In an electric actuator, a carriage rolls inside an aluminium channel on two straight rows of steel balls. This part is the fixed track of one row. Distances are from the line of the balls' centres.

- Balls: 4 mm, 13 loaded at a time over 52 mm, slightly preloaded.
- Load: 33 N on the row, up or down, across the direction of travel.
- Channel: 300 mm long, closed at both ends by flat blocks. Its seat is 8.04 mm high, centred on the line. The mouth is 1.0 mm away and the floor 4.5 mm.
- The aluminium beside the seat stays within a tool's reach until the carriage goes in. There is no room for screw heads.
- The carriage's face lies 0.5 mm to the other side of the line.
- A 0.6 mm wire runs behind the balls; its far edge is 2.65 mm from the line.
- The carriage enters from one end with its balls loaded.
- 4,000 a year.

The row must carry load both up and down, so the track is a gothic arch: two arcs of 2.12 mm radius that touch the ball at 45° on either side. Rolling contact needs a hard surface, so I take 100Cr6 flat bar, mill the groove with grinding stock left in the arch, through harden the strip and grind its back and edges.

The strip is 8 mm high and 4 mm thick, which puts its face 0.5 mm from the balls' centres. A relief 1.5 mm wide reaches 2.9 mm from the centres. It clears the wire by 0.25 mm and leaves 1.6 mm of steel behind.

Both long edges are bevelled at 30° over 1.5 mm. The channel's lips are rolled over these bevels and press the strip onto the seat's floor, with no screws. Only then are both rows' tracks ground to size, in the channel: the preload is 0.002 to 0.004 mm, and the seat and the rolling can shift a strip by more than that.

At 299.6 mm it stays 0.2 mm short of each end block. A cone opening to 4.8 mm at each end leads the loaded balls in.

The part in build123d (millimetres):

```python
"""Raceway. Along x, with the ball track in its upper face at z = 0, the balls' centres at z = 0.5, and a bevel on each side for the channel's lips."""

import math
from build123d import *

BASE_L = 300
BALL_D = 4
BALL_GAP = 0.5
ARCH_R = 0.53 * BALL_D
CONTACT = 45
ROOT_W = 1.5
RAIL_ROOT = 2.9
MOUTH_D, MOUTH_L = 4.8, 1  # lead-in at each end of a track
RAIL_T = 4
RAIL_H = 8
RAIL_SHORT = 0.2
WEDGE_T = 1.5
WEDGE_ANGLE = 30
WEDGE_SLOPE = math.tan(math.radians(WEDGE_ANGLE))
DOWN = (Align.CENTER, Align.CENTER, Align.MAX)


def side(x, y, z):
    """A place on a side face, looking outward."""
    return Location((x, y, z), (0, math.copysign(90, x), 0))


def both(*spots):
    """Each spot on the right and on the left."""
    return [(way * x, v) for x, v in spots for way in (1, -1)]


def mirrored(half):
    """The whole outline, from its right half."""
    return [*half, *[(-x, z) for x, z in reversed(half)]]


def track_outline(root):
    """A gothic arch below the ball's centre: two arcs that touch the ball at the contact angle, with no play, and a relief between them."""
    shift, angle = ARCH_R - BALL_D / 2, math.radians(CONTACT)
    with BuildSketch() as outline:
        for spot, mode in zip(both((shift * math.sin(angle), shift * math.cos(angle))), (Mode.ADD, Mode.INTERSECT)):
            with Locations(spot):
                Circle(ARCH_R, mode=mode)
        with Locations((0, -root / 2)):
            SlotOverall(root, ROOT_W, rotation=90)
    return outline.sketch


THROAT_D = BALL_D - 0.2


def track_mouth():
    Cone(THROAT_D / 2, MOUTH_D / 2, MOUTH_L, align=DOWN, mode=Mode.SUBTRACT)


half, edge = BASE_L / 2 - RAIL_SHORT, RAIL_H / 2
with BuildPart() as rail:
    with BuildSketch(Plane.YZ):
        Polygon(*mirrored([(edge, -RAIL_T), (edge, -WEDGE_T), (edge - WEDGE_T * WEDGE_SLOPE, 0)]), align=None)
        with Locations((0, BALL_GAP)):
            add(track_outline(RAIL_ROOT), mode=Mode.SUBTRACT)
    extrude(amount=half, both=True)
    with Locations(side(half, 0, BALL_GAP), side(-half, 0, BALL_GAP)):
        track_mouth()

result = rail.part
```
